I need the conductor that takes the negative pole, 100 A DC, from a charger's power module to its current shunt. It sits in a closed outdoor box with warm air. The poles are up to 1,000 V apart, so keep 8 mm from plus.

Look from the front, x right and z up, from the bolt of the module's minus terminal.
- Module terminal: M6 at (0, 0), on a copper bar 20 mm wide.
- Shunt: M8 at (36, -94.5). Its end lies on top of our conductor, which rests on an insulator. This seat is level with the module's terminal.
- Interference choke: a ring round both poles, from z -11 to -29. Its slot is 3.1 mm high and runs from x -45.5 to 11.5. The conductor is threaded through it before mounting.
- Plus conductor: 20 mm wide, straight down at x -34.

2,000 chargers a year, one each.

Both seats are level, so a flat bar is enough and nothing has to be bent. I laser-cut it from 3 mm copper, which passes the choke's 3.1 mm slot, and tin it so that the bolted joints don't oxidise.

At 20 mm wide it carries 100 / (20 x 3) = 1.7 A/mm² along its run, low enough for warm air.

The bar goes straight down for 49 mm, then 36 mm to the right, then 45.5 mm down to the shunt. The first leg is straight so that the choke can slide on; the step begins 10 mm below it. Stepping to the right leads away from plus. On the shared stretch the two poles are 34 - 20 = 14 mm apart, more than the 8 required.

The hole at the module is 7 mm for M6, the one at the shunt 9 mm for M8. All corners are rounded to 4 mm, so they don't catch when the bar is threaded through the choke.

CAD program (FreeCAD, mm):

```python
"""Minus bar, from the module's bolt: x is right, y is up (the brief's z), and z runs from the seats to the front."""

import FreeCAD as App
import Part
from FreeCAD import Vector

BAY_Z = 103
BAR_W, BAR_T = 20, 3
DC_MINUS_X = 34 * (1 - 2.5)
TERMINAL_BOLT_Y = -212
CONTACTOR_Z = -217
CONTACTOR_POLE = 13.5
FUSE_Z = -158
SHUNT_X = -15
SHUNT_Z, TERMINAL_BOLT_Z = CONTACTOR_Z + CONTACTOR_POLE, BAY_Z + TERMINAL_BOLT_Y
line = [(DC_MINUS_X, TERMINAL_BOLT_Z), (DC_MINUS_X, FUSE_Z), (SHUNT_X, FUSE_Z), (SHUNT_X, SHUNT_Z)]
first_hole = 7

points = [Vector(*p) - Vector(*line[0]) for p in line]
legs = []
for a, b in zip(points, points[1:]):
    corner = Vector(min(a.x, b.x) - BAR_W / 2, min(a.y, b.y) - BAR_W / 2, 0)
    legs.append(Part.makeBox(abs(b.x - a.x) + BAR_W, abs(b.y - a.y) + BAR_W, BAR_T, corner))
bar = legs[0].multiFuse(legs[1:]).removeSplitter()
bar = bar.makeFillet(4, [e for e in bar.Edges if e.BoundBox.ZLength > BAR_T / 2])
for point, d in ((points[0], first_hole), (points[-1], 9)):
    bar = bar.cut(Part.makeCylinder(d / 2, BAR_T + 2, point - Vector(0, 0, 1)))

result = bar
Part.show(result)
```
